A boom with two lift rotors hangs under each wing of our drone from two bolts. This part sits inside the wing at the front bolt and passes its load to the spar. Take the bolt's axis and the chord plane as datums.

The spar is a 30 mm carbon tube along the wing, 52 mm aft and 13 mm up. At the bolt, the ASA skins' inner faces are 12 mm below and 40 mm above the chord plane. Stringers 1.5 mm thick and 9 mm deep run along both skins, 28 mm ahead and 32 mm aft.

The boom's metal clamp comes up through a 38 x 13 mm opening in the lower skin. It is 9.5 mm thick; its boss is 14 mm wide, has its two top edges rounded by 1 mm and ends 1 mm below the chord plane, and its 33 mm wide body ends 10.5 mm below. An M5 bolt with a 15 mm washer enters from above, through a 22 mm hole in the upper skin. The worst load is 320 N up or 280 N down. Rain gets into the bolt hole. 120 a year.

Nylon creeps under a tight bolt, so the bolt clamps a steel sleeve and the nylon only carries the flight load. The part is powder printed in PA12, since its ring, well and pocket point three ways.

A ring 40 mm long surrounds the spar with a 2 mm wall and is bonded to it. A 5 mm web runs from there past the bolt and meets both skins, which keeps the part from twisting on the spar.

The bolt sits in a 22 mm well whose floor is 6.6 mm thick and has a 10.4 mm hole for the sleeve. The sleeve is 7 mm long and is bonded with its lower end flush with the pocket's roof. A 7 mm floor that prints 0.2 mm too thick would take the bolt's clamping itself, and creep. This one can print 0.3 mm too thick and still leave the sleeve 0.1 mm proud, so it needs no facing. Pulling down, the washer rests on the sleeve alone, and the sleeve's bond carries the load on π x 10 x 6.6 = 207 mm²: 280/207 = 1.4 MPa. Should the bond fail, the washer drops 0.4 mm, or 0.7 mm where the floor prints 0.3 mm too thin, and presses on 92 mm² of floor: 280/92 = 3 MPa. Pushing up, the flat of the clamp's boss, 12 x 9.5 mm less the hole, has about 32 mm²: 320/32 = 10 MPa, still far below the 45 MPa or so at which printed PA12 yields.

A pocket 9.9 mm wide guides the clamp in, with a tapered mouth. Slots let the stringers through, and a 3 mm hole drains the well.

The part in CadQuery (millimetres):

```python
"""Front hard point. Bonded round a spar; a boom bolt goes down through its well and a sleeve into a clamp.

The origin lies on the chord plane, 28 mm ahead of the bolt's axis; x runs along the wing, y aft, z up.
"""

import math
import cadquery as cq

WING_WALL = 0.9
THIN = 1.5
SEAM = 0.16  # bond line at the rim of a shell, and on its outside
BOND = 0.06  # bond line on a face
POTTED = 0.2
WING_Z = 348
WING_LE = -55
WING_TE = 410
CHORD = WING_TE - WING_LE
# slope, rise, knee, flat, share
WING_TOP, WING_BOTTOM = (0.17, 0.097, 0.27, 105, 0), (0.032, 0.02, 0.06, 0, 0.75)
EDGE = SEAM / 2 + WING_WALL  # half the trailing edge
SPAR_Y, SPAR_Z, SPAR_D = 80, 13, 30
SLIDE = 0.1  # a sliding tube is bought ground this much under its size
INNER_STRINGERS_Y, INNER_LOWER_STRINGERS_Y = (0, 60, 114, 177, 234, 280, 335), (0, 60, 114, 234, 350)
STRINGER_H = 9
BOLT_Y = 28
BOLT_WELL_D = 22
CORE = 25
CORE_Z = 321
CLAMP_T = 9.5
CLAMP_WALL = 4
CLAMP_TOP = 26
BOLT_SEAT, BOLT_SLEEVE_D = 6, 10  # a boom bolt clamps a metal sleeve and not the nylon round it
SLEEVE_PROUD = 0.4  # the sleeve stands this far above the well's floor, which may print 0.3 too thick


def foil_points(up, inset=0, cut=0, lift=0):
    """One side of a section, as y, z: the four poles of its nose, and the end of its flank, `cut` ahead of the trailing edge."""
    slope, rise, knee, flat, share = WING_TOP if up > 0 else WING_BOTTOM

    def flank(y):
        return y, up * (EDGE + slope * (WING_TE - y) - inset)

    return [
        (WING_LE + inset, up * lift),
        (WING_LE + inset, up * (rise * CHORD - 1.1 * inset)),
        flank(WING_LE + knee * CHORD + 0.3 * inset),
        flank(WING_TE - flat - share * CHORD),
        flank(WING_TE - cut),
    ]


def skin_stringer(y, up=1):
    """A stringer's plane, on the upper or lower skin at y: x along the span, y out through the skin."""
    *poles, end = foil_points(up, WING_WALL + 1.5 * BOND, lift=SEAM / 2)

    def inside(t):
        if t > 1:
            return tuple(a + (b - a) * (t - 1) for a, b in zip(poles[3], end))
        weights = [math.comb(3, k) * t**k * (1 - t) ** (3 - k) for k in range(4)]
        return tuple(sum(w * pole[i] for w, pole in zip(weights, poles)) for i in (0, 1))

    t = next(k for k in range(2000) if inside(k / 1000)[0] > y) / 1000
    (y0, z0), (y1, z1) = inside(t - 0.001), inside(t + 0.001)
    return cq.Plane(origin=(0, *inside(t)), xDir=(1, 0, 0), normal=(0, -up * (y1 - y0), -up * (z1 - z0)))


STRINGERS = [
    *(skin_stringer(y) for y in INNER_STRINGERS_Y),
    *(skin_stringer(y, -1) for y in INNER_LOWER_STRINGERS_Y),
]

clamp_top = CORE_Z + CLAMP_TOP - WING_Z

# what a piece that is bonded between the wing's skins may fill
*top, top_end = foil_points(1, WING_WALL + BOND, 25)
*bottom, bottom_end = foil_points(-1, WING_WALL + BOND, 25)
section = (
    cq.Workplane("YZ", origin=(-30, 0, 0))
    .bezier(top)
    .lineTo(*top_end)
    .lineTo(*bottom_end)
    .lineTo(*bottom[-1])
    .bezier(bottom[::-1])
    .close()
    .val()
)
room = cq.Solid.makeLoft([section, section.moved(cq.Location((60, 0, 0)))], True)

base = cq.Workplane("XY", origin=(0, BOLT_Y, -20))
spar = cq.Workplane("YZ", origin=(0, SPAR_Y, SPAR_Z))

point = (
    cq.Workplane("XY", origin=(0, BOLT_Y - 45, -20))
    .box(5, SPAR_Y + 24 - (BOLT_Y - 45), 70, centered=(True, False, False))
    .union(spar.circle((SPAR_D + 4.4) / 2).extrude(20, both=True))
    .union(base.circle((BOLT_WELL_D + 4) / 2).extrude(70))
    .union(base.rect(44, 20).extrude(14))
    .intersect(cq.Workplane(obj=room))
    .cut(spar.circle((SPAR_D - SLIDE + 2 * POTTED) / 2).extrude(25, both=True))
    .cut(
        cq.Workplane("XY", origin=(0, BOLT_Y, BOLT_SEAT - SLEEVE_PROUD))
        .circle(BOLT_WELL_D / 2)
        .extrude(50)
    )
    .cut(base.circle(BOLT_SLEEVE_D / 2 + POTTED).extrude(70))
    .cut(base.moveTo(9.3, 0).circle(1.5).extrude(70))  # drains the well
)

for plane in STRINGERS:
    point = point.cut(
        cq.Workplane(plane)
        .moveTo(0, (5 - STRINGER_H - 0.3) / 2)
        .rect(60, STRINGER_H + 0.3 + 5)
        .extrude(THIN / 2 + 0.25, both=True)
    )

# lead-in
underside = -EDGE - WING_BOTTOM[0] * (WING_TE - BOLT_Y)
flare = 2 * 2 * math.tan(math.radians(35))
point = point.cut(
    cq.Workplane("XY", origin=(0, BOLT_Y, underside + 2))
    .rect(41, CLAMP_T + 0.4)
    .workplane(offset=-2)
    .rect(41 + flare, CLAMP_T + 0.4 + flare)
    .loft()
)

# the clamp's pocket
for half, pocket_top in (
    (7.3, clamp_top),
    (CORE / 2 + CLAMP_WALL + 4, CORE_Z + CORE / 2 + CLAMP_WALL + 3.5 - WING_Z),
):
    point = point.cut(base.rect(2 * half, CLAMP_T + 0.4).extrude(pocket_top + 20))

result = point
```
